Six tube ends on each desk lamp are open and sharp, at places where hands take hold. Close them.

The tube is 8 mm square outside with 1 mm corners, and 6.4 mm square inside. Measured from the tube's end, a bolt of up to 4 mm crosses the bore with its axis 7 mm in. The tube turns on that bolt, and neighbouring parts begin 9.7 mm from the bolt's axis, so the closed end must swing clear of them.

It should push in by hand, need no glue, and stay put when the lamp is knocked or wiped. The bore varies a little from one batch of tube to the next. Black, indoor use, 360,000 a year.

A soft plug copes with a varying bore better than a hard one, so this is a black TPE moulding that grips by being squeezed.

The head matches the tube, 8 mm square with 1 mm corners. It is 1.2 mm thick with a 0.4 mm chamfer. Its corners then swing about 9 mm from the bolt's axis, inside the 9.7 mm allowed.

The shank is 4 mm long and ends 1 mm short of the bolt. Its first half is 6.2 mm square and slides in freely. Then comes a barb of 7.0 mm, 0.6 mm over the bore, which tapers to about 6 mm at the tip so that it finds its way in. A 3.6 mm hole up the middle lets the barb fold inward, and keeps the section thin for moulding. The barb is soft enough to be stripped off the mould's core, so the tool needs no slides.

The part in CadQuery (millimetres):

```python
"""Tube plug."""

import math

import cadquery as cq

TUBE, TUBE_WALL, TUBE_R = 8, 0.8, 1
PLUG_HEAD = 1.2
PLUG_L = 4

bore = TUBE - 2 * TUBE_WALL

head = (
    cq.Workplane("XY")
    .box(TUBE, TUBE, PLUG_HEAD, centered=(True, True, False))
    .edges("|Z")
    .fillet(TUBE_R)
    .faces(">Z")
    .edges()
    .chamfer(0.4)
)

neck = (
    cq.Workplane("XY")
    .rect(bore - 0.2, bore - 0.2)
    .extrude(-PLUG_L / 2)
    .edges("|Z")
    .fillet(0.8)
)

# a soft barb, squeezed by the tube's bore
inset = PLUG_L / 2 * math.tan(math.radians(14))
barb_top = cq.Sketch().rect(bore + 0.6, bore + 0.6).vertices().fillet(0.8).reset()
barb_tip = (
    cq.Sketch()
    .rect(bore + 0.6 - 2 * inset, bore + 0.6 - 2 * inset)
    .vertices()
    .fillet(0.8 - inset)
    .reset()
)
barb = (
    cq.Workplane("XY", origin=(0, 0, -PLUG_L))
    .placeSketch(barb_tip, barb_top.moved(cq.Location(cq.Vector(0, 0, PLUG_L / 2))))
    .loft(ruled=True)
)

plug = (
    head.union(neck)
    .union(barb)
    .cut(cq.Workplane("XY").circle(1.8).extrude(-PLUG_L))
)

result = plug
```
